Each side of an oil-filled underwater gearbox is closed by one of these, and it also carries the output shaft. Measure from the case's side face, outward positive. The case has a 116 mm bore, an O-ring in a counterbore round it, and M6 threads on a 132 mm circle at ±45° and ±122° from the front. A 6205 bearing (25 x 52 x 15), pressed on the shaft, lies from -15 to 0. A cassette seal, 40 mm outside and 9 wide, must keep mud out. A turning tube begins at +12. The gears load the bearing with about 5 kN radially and 2.2 kN along the shaft. Plan for 120 a year.

Bearing seat and pilot must share one axis, or the gears mesh badly. I turn them from one end in one clamping, with the seal's seat, in S355.

The bearing is tight on the turning shaft, so its outer ring slides in a 52.01 mm seat. A shoulder at +0.1 takes the axial push and leaves a little float. A 64 mm boss reaches in to -15 and supports the ring over its full width.

The pilot is 115.85 mm and 5 mm deep. The flange squeezes the O-ring in the case. It is 11 mm thick, which holds the 9 mm seal behind a 1.5 mm lip and stays 1 mm clear of the tube.

Outside, the flange is round at 64 mm radius, with four milled lugs for the screws. The lugs save width where a full disc would need 73 mm.

The part in FreeCAD (millimetres):

```python
"""Gear cover."""

import math

import FreeCAD as App
import Part
from FreeCAD import Vector

RING_SLIDE = 0.01  # play of the ring that stands still under its load (g6, H7): no ball bearing is tight on both rings
CLEAR = {3: 3.2, 5: 5.5, 6: 6.6, 8: 9, 10: 11, 12: 13.5}
SHAFT_D = 25
WHEEL_HUB_W = 34
WHEEL_FLOAT = 0.1
CASE_W = 64
CASE_R = 64
CASE_BORE = 116
CASE_LUG_R = 7
GEAR_COVER_T, GEAR_COVER_PILOT, GEAR_COVER_PLAY, GEAR_COVER_BOSS, GEAR_COVER_PCD, GEAR_COVER_ANGLES = 11, 5, 0.15, 64, 132, (-122, -45, 45, 122)
B6205_OUTSIDE = 52
SEAL_W, AUGER_SEAL_D = 9, 40  # cassette seals; the rooms behind them are filled with grease or oil, and hold no air
SEAL_SEAT = SEAL_W + 0.5


def polar(r, angle):
    return Vector(r * math.cos(math.radians(angle)), r * math.sin(math.radians(angle)), 0)


def towards(start, end, distance):
    """The point at a distance from start, on the way to end."""
    step = end - start
    return start + step * (distance / step.Length)


def turned(*rows):
    """Half the section of a round piece, through rows (diameter, z) or (diameter, z, chamfer)."""
    corners, points = [Vector(r[0] / 2, 0, r[1]) for r in rows], []
    for k, (row, corner) in enumerate(zip(rows, corners)):
        beside = (corners[k - 1], corners[(k + 1) % len(rows)])
        points += [towards(corner, other, row[2]) for other in beside] if len(row) > 2 else [corner]
    return Part.Face(Part.makePolygon(points + points[:1]))


GEAR_COVER_HOLES = [polar(GEAR_COVER_PCD / 2, a) for a in GEAR_COVER_ANGLES]


def lugged():
    """The gearbox's round outline with a lug at each cover screw, blended for a 16 mm cutter."""
    blend, lug_at = 9, GEAR_COVER_PCD / 2
    reach = CASE_R + blend  # from the middle of the case to the middle of a blend
    spread = math.degrees(math.acos((reach**2 + lug_at**2 - (CASE_LUG_R + blend)**2) / (2 * reach * lug_at)))
    edges = []
    for k, (angle, lug) in enumerate(zip(GEAR_COVER_ANGLES, GEAR_COVER_HOLES)):
        ends = []
        for side in (angle - spread, angle + spread):
            middle = polar(reach, side)
            on_case, on_lug = polar(CASE_R, side), towards(lug, middle, CASE_LUG_R)
            halfway = towards(middle, (on_case + on_lug) * 0.5, blend)
            ends.append((on_case, halfway, on_lug))
        before, after = ends
        following = GEAR_COVER_ANGLES[k + 1] if k + 1 < len(GEAR_COVER_ANGLES) else GEAR_COVER_ANGLES[0] + 360
        edges += [
            Part.Arc(*before).toShape(),
            Part.Arc(before[2], polar(lug_at + CASE_LUG_R, angle), after[2]).toShape(),
            Part.Arc(after[2], after[1], after[0]).toShape(),
            Part.Arc(after[0], polar(CASE_R, (angle + following) / 2), polar(CASE_R, following - spread)).toShape(),
        ]
    return Part.Face(Part.Wire(edges))


def gear_cover_blank():
    """It slides over its bearing, which is pressed on the wheel's shaft."""
    pilot, inner, seat = CASE_BORE - GEAR_COVER_PLAY, (WHEEL_HUB_W - CASE_W) / 2, B6205_OUTSIDE + RING_SLIDE
    outside = GEAR_COVER_PCD + 2 * CASE_LUG_R + 1
    section = turned((seat, inner, 0.5), (GEAR_COVER_BOSS, inner, 1), (GEAR_COVER_BOSS, -GEAR_COVER_PILOT), (pilot, -GEAR_COVER_PILOT, 1), (pilot, 0), (outside, 0), (outside, GEAR_COVER_T),
                     (SHAFT_D + 2, GEAR_COVER_T), (SHAFT_D + 2, SEAL_SEAT), (AUGER_SEAL_D, SEAL_SEAT), (AUGER_SEAL_D, WHEEL_FLOAT), (seat, WHEEL_FLOAT))
    return section.revolve(Vector(0, 0, 0), Vector(0, 0, 1), 360)


prism = lugged().translated(Vector(0, 0, -CASE_W)).extrude(Vector(0, 0, 2 * CASE_W))
cover = gear_cover_blank().common(prism)
holes = [Part.makeCylinder(CLEAR[6] / 2, 2 * CASE_W, p - Vector(0, 0, CASE_W)) for p in GEAR_COVER_HOLES]
cover = cover.cut(holes).removeSplitter()

result = cover
Part.show(result)
```
